Rear half of the gearbox that turns a toy's dart drum and cocks its striker. Datum: drum axis; u to the robot's left, v up, z back from the seam; mm.

- Front half: three 5.2 bosses with 2.1 pilots stand 1 past the seam at (10.8, -14.5), (9, 13.5), (-13, -27.5). They take 2.6 x 8 tapping screws with 4.9 heads, put in from behind.
- Main gear, 19.7 across, on the datum axis: rear shoulder at z = 7.55, then a 5.6 hub that runs in this part and comes out behind. A 7 mm washer turns there from z = 9.45.
- Two 2 x 16 pins, centred on the seam, at (-7.1, -14.9) and (-10.4, -6). Their gears, 14.7 across, end at z = 4.05 and 6.85. The second pin takes 20 N.
- Motor: 20.1 across, 15.1 over flats, 6.1 bosses; axis at u = 2.7, from v = -24.1 down to -49.1. Two terminals, 2 wide along z, leave its lower end on the seam, 6.6 to each side of the axis.
- Striker stem, 3.2, slides through at (0, 14.5); its 5 mm spring presses at z = 7.7 with 6.5 N.
- 60,000 a year.

The motor sets the depth: half its flats, 7.55 mm, plus 0.15 mm of play and a 1.4 mm wall make 9.1 mm. That also stays clear of the washer at 9.45 mm. I keep the whole lid at this height, as one flat tray of round and straight-sided pockets, moulded in ABS with 0.6 degrees of draft.

The main gear's hub runs in a plain 5.8 mm hole, the stem in a 3.5 mm one. The floor round the stem lies at 7.7 mm and is the spring's seat.

Each gear pin ends in a blind 2.1 mm bore in a 3.9 mm boss. The bosses stop 0.15 mm short of the gears and so keep them at their level. Both case halves carry the pins, but the main gear's teeth load the second one right beside the lid, so the lid takes most of the 20 N. That pin stands 1 mm deep in its bore here: even the whole 20 N on 2 x 1 mm is 10 MPa, and ABS yields at about 40 MPa.

Half-round seats hold the motor's bosses. The three screw holes are sunk, with sockets that centre the lid on the front half's bosses.

CAD program (CadQuery, mm):

```python
"""Launcher lid. It is drawn in the brief's u, v and z, then mirrored: the result's x points to the robot's right, so x = -u."""

import math
import cadquery as cq

RIB_DRAFT = 0.6
BOSS_D = 5.2
CLEAR_D = 2.9
BORE_D, TUBE_D = 5.3, 7.7  # the sunk screw holes
TUBE_FLOOR, SPIGOT = 1.6, 1.0


def polar(radius, angle, centre=(0, 0)):
    return centre[0] + radius * math.cos(math.radians(angle)), centre[1] + radius * math.sin(math.radians(angle))


def rect(u0, v0, u1, v1):
    return [(u0, v0), (u1, v0), (u1, v1), (u0, v1)]


def lean(angle):
    return math.tan(math.radians(angle))


def rod(at, d, h0, h1, draft=0.0):
    """A round pin from h0, where it is d across, to h1; with draft it narrows on its way."""
    length, foot, way = abs(h1 - h0), cq.Vector(*at, h0), cq.Vector(0, 0, h1 - h0)
    if draft:
        return cq.Workplane(obj=cq.Solid.makeCone(d / 2, d / 2 - length * lean(draft), length, foot, way))
    return cq.Workplane(obj=cq.Solid.makeCylinder(d / 2, length, foot, way))


MODULE = 0.5
SHIFT = 0.3
PINION_Z = 10
WHEEL_Z = 28
GEAR_W, GEAR_STEP = 2.5, 2.8  # face width; from one wheel's level to the next
STAGE = MODULE * (PINION_Z + WHEEL_Z) / 2
SHAFT_D = 2
GEAR_BOSS_D = 3.9
GEAR_PIN_L = 16
MOTOR_D = 20.1
MOTOR_FLATS = 15.1
MOTOR_L = 25
MOTOR_BOSS_D = 6.1
MOTOR_TAB_AT = 6.6
CASE_WALL = 1.4
CASE_H = MOTOR_FLATS / 2 + 0.15 + CASE_WALL
MOTOR_ROOM = MOTOR_D / 2 + 0.3 + CASE_WALL  # from the motor's axis to the case's outside

BEARING_PLAY = 0.2
RAMP_R = 14.5
MAIN_Z = 38
IDLE_ANGLE, WORM_WHEEL_ANGLE = 210, 290
IDLE_GEAR = polar(MODULE * (PINION_Z + MAIN_Z) / 2, IDLE_ANGLE)
WORM_WHEEL = polar(STAGE, WORM_WHEEL_ANGLE, IDLE_GEAR)
WORM_D = 6
WORM_U = WORM_WHEEL[0] + MODULE * (WHEEL_Z / 2 - SHIFT) + WORM_D / 2 + 0.02
WORM_MOTOR = (WORM_U, WORM_WHEEL[1] - 9.2)
MAIN_HUB_D = 5.6
STEM_D = 3.2
LAUNCHER_SCREWS = [(10.8, -14.5), (9, 13.5), (-13, -27.5)]

r, (u, face) = MOTOR_ROOM, WORM_MOTOR


def post(at, d, inset):
    """A round boss along the pull, d across at the roof."""
    return rod(at, d - 2 * inset + 2 * CASE_H * lean(RIB_DRAFT), 0, CASE_H - inset, RIB_DRAFT)


def block(outline, inset):
    """A convex outline, extruded with draft up to the roof."""
    sketch = cq.Workplane("XY").polyline(outline).close()
    if inset:
        sketch = sketch.offset2D(-inset)
    return sketch.extrude(CASE_H - inset, taper=RIB_DRAFT)


def case(inset=0.0):
    """The case's body with the faces of all its forms moved inward by inset."""
    return (
        post((0, 0), 23.6, inset)
        .union(block([(-5.2, 0), (10, 0), (13.3, 11), (13.3, 17), (10, 20), (-5.2, 20)], inset))
        .union(post(IDLE_GEAR, 18.4, inset))
        .union(post(WORM_WHEEL, 18.4, inset))
        .union(block([(-17.3, -14), (-17.3, -29.5), (-15, -31.8), (u + r, -31.8), (15.1, -12), (9, 0), (-10, 0)], inset))
        .union(block(rect(u - r, face - MOTOR_L - 0.2 - CASE_WALL, u + r, -20), inset))
    )


# An even wall, open at the parting plane
half = case().cut(case(CASE_WALL))

# Ribs and bosses, each ended in the wall
room = case(CASE_WALL / 2)
spread = 2 * CASE_H * lean(RIB_DRAFT)
rib = (
    cq.Workplane("XY", origin=(u + 0.25, face + 0.85, 0))
    .rect(2 * r - 0.5, 1.3)
    .workplane(offset=CASE_H)
    .rect(2 * r - 0.5 + spread, 1.3 + spread)
    .loft(ruled=True)
)
half = half.union(rib.intersect(room))

# Two half-round seats for the motor's bosses, and slots for its terminals
for along in (-3, MOTOR_L - 1):
    seat = cq.Workplane(cq.Plane((u, face - along, 0), (0, 0, -1), (0, -1, 0)))
    half = half.cut(seat.circle((MOTOR_BOSS_D + 0.1) / 2).extrude(4))
slots = (
    cq.Workplane("XY", origin=(u, face - MOTOR_L - 1, 0))
    .pushPoints([(-MOTOR_TAB_AT, 0), (MOTOR_TAB_AT, 0)])
    .rect(2, 4)
    .extrude(1.8, taper=RIB_DRAFT)
)
half = half.cut(slots)

# Bosses for the gears' shafts
for at, top in ((WORM_WHEEL, GEAR_W / 2), (IDLE_GEAR, GEAR_W / 2 - GEAR_STEP)):
    tip = GEAR_W + GEAR_STEP - top + 0.15
    half = half.union(rod(at, GEAR_BOSS_D, tip, CASE_H - CASE_WALL / 2, -RIB_DRAFT))
    half = half.cut(rod(at, SHAFT_D + 0.1, GEAR_PIN_L / 2 + 0.1, tip - 1, -RIB_DRAFT))

# Sunk screw holes. Each tube ends in a socket that takes the other half's boss at height SPIGOT.
low = -SPIGOT - 0.3
hole = (
    cq.Workplane("XZ", origin=(0, 0, SPIGOT))
    .polyline([
        (0, low),
        (BOSS_D / 2 + 0.12 - low * lean(1), low),
        (BOSS_D / 2 + 0.08, 0),
        (CLEAR_D / 2, 0),
        (CLEAR_D / 2, TUBE_FLOOR),
        (BORE_D / 2, TUBE_FLOOR),
        (BORE_D / 2 + 10 * lean(RIB_DRAFT), 10 + TUBE_FLOOR),
        (0, 10 + TUBE_FLOOR),
    ])
    .close()
    .revolve(360, (0, 0), (0, 1))
)
for at in LAUNCHER_SCREWS:
    half = half.union(rod(at, TUBE_D, 0, CASE_H, -RIB_DRAFT).intersect(room))
for at in LAUNCHER_SCREWS:
    half = half.cut(hole.translate((*at, 0)))

# Holes for the main hub and the stem
half = half.cut(rod((0, 0), MAIN_HUB_D + BEARING_PLAY, 5, CASE_H + 1))
half = half.cut(rod((0, RAMP_R), STEM_D + 0.3, 5, CASE_H + 1))

result = half.mirror("YZ")
```
